Inside a robot's elbow, a steel tube carries the cables forward through the rolling joint. The tube must stand still while the forearm turns round it. This part holds the tube's rear end to the elbow's open back.

Datum: midway between two M4 threads in the back face, 102 mm apart and level.

- The tube is 25 mm in diameter. Its axis points straight forward, 26 mm above the datum, and its rear end is 36 mm ahead of the face.
- A bush further forward carries the tube's weight. Here it needs holding against turning, with 0.42 N m of cable drag, and against sliding.
- The cable bundle enters the tube from behind and must be tied just before it.
- A gasket limits the width at the back face to 112.4 mm.
- Tube and holder go in together from the back.
- 1,500 a year, in a dry, closed space.

Two screws at the back and a tube well ahead of them suggest a bar with a tongue folded forward from its middle. Both come from one blank of 2 mm DC01, which folds and welds easily. Zinc plating waits until the tube is welded on, since welding would burn it off.

The bar is 112 mm long and 10 mm wide with round ends, so it just clears the gasket. The tongue's upper face lies 13.5 mm above the screws. A 25 mm tube resting on it has its axis at 26 mm.

The tongue is 10 mm wide and reaches 56 mm ahead of the face. Its last 20 mm lie under the tube and take the weld. The 36 mm behind that are free for the cable tie.

The drag twists this strip. With 420 N mm on about 0.29 × 10 × 2² = 11.6 mm³, the shear stress is 36 MPa and the twist about half a degree.

CAD program (FreeCAD, mm):

```python
"""Elbow bridge. A bar across the elbow's back, with a folded tongue that carries the roll's guide tube.

x points up and z forward. The bar's front face, z = 2, sits on the elbow; the brief's datum is at (24, 0, 2).
"""

import math
import FreeCAD as App
import Part
from FreeCAD import Vector

ELBOW_OFFSET = 50
M4_CLEAR = 4.5
GUIDE_D = 25
BRIDGE_Y, BRIDGE_Z, BRIDGE_TONGUE = 51, 24, 58
TIE_T = 2

BRIDGE_HOLES = [(-BRIDGE_Y, BRIDGE_Z), (BRIDGE_Y, BRIDGE_Z)]


def angle_section(foot, leg, t):
    """An angle in the XZ plane: the foot lies on z = 0 toward -x, the leg stands with its back on x = 0."""
    c = math.cos(math.radians(45))
    outer = Vector(-2 * t + 2 * t * c, 0, 2 * t - 2 * t * c)
    inner = Vector(-2 * t + t * c, 0, 2 * t - t * c)
    a, b = Vector(-foot, 0, 0), Vector(-2 * t, 0, 0)
    d, e = Vector(0, 0, 2 * t), Vector(0, 0, leg)
    f, g = Vector(-t, 0, leg), Vector(-t, 0, 2 * t)
    h, i = Vector(-2 * t, 0, t), Vector(-foot, 0, t)
    edges = [
        Part.LineSegment(a, b).toShape(),
        Part.Arc(b, outer, d).toShape(),
        Part.LineSegment(d, e).toShape(),
        Part.LineSegment(e, f).toShape(),
        Part.LineSegment(f, g).toShape(),
        Part.Arc(g, inner, h).toShape(),
        Part.LineSegment(h, i).toShape(),
        Part.LineSegment(i, a).toShape(),
    ]
    return Part.Face(Part.Wire(edges))


def slot(x, y, r):
    """A slot along y about (x, 0), its end centres at -y and y."""
    a, b = Vector(x + r, -y, 0), Vector(x + r, y, 0)
    c, d = Vector(x - r, y, 0), Vector(x - r, -y, 0)
    edges = [
        Part.LineSegment(a, b).toShape(),
        Part.Arc(b, Vector(x, y + r, 0), c).toShape(),
        Part.LineSegment(c, d).toShape(),
        Part.Arc(d, Vector(x, -y - r, 0), a).toShape(),
    ]
    return Part.Face(Part.Wire(edges))


top = ELBOW_OFFSET - GUIDE_D / 2
section = angle_section(top - BRIDGE_Z, BRIDGE_TONGUE, TIE_T)
tongue = section.translated(Vector(top, -5, 0)).extrude(Vector(0, 10, 0))
bar = slot(BRIDGE_Z, BRIDGE_Y, 5).extrude(Vector(0, 0, TIE_T))
sheet = tongue.fuse(bar).removeSplitter()
for y, x in BRIDGE_HOLES:
    sheet = sheet.cut(Part.makeCylinder(M4_CLEAR / 2, TIE_T + 2, Vector(x, y, -1)))

result = sheet
Part.show(result)
```
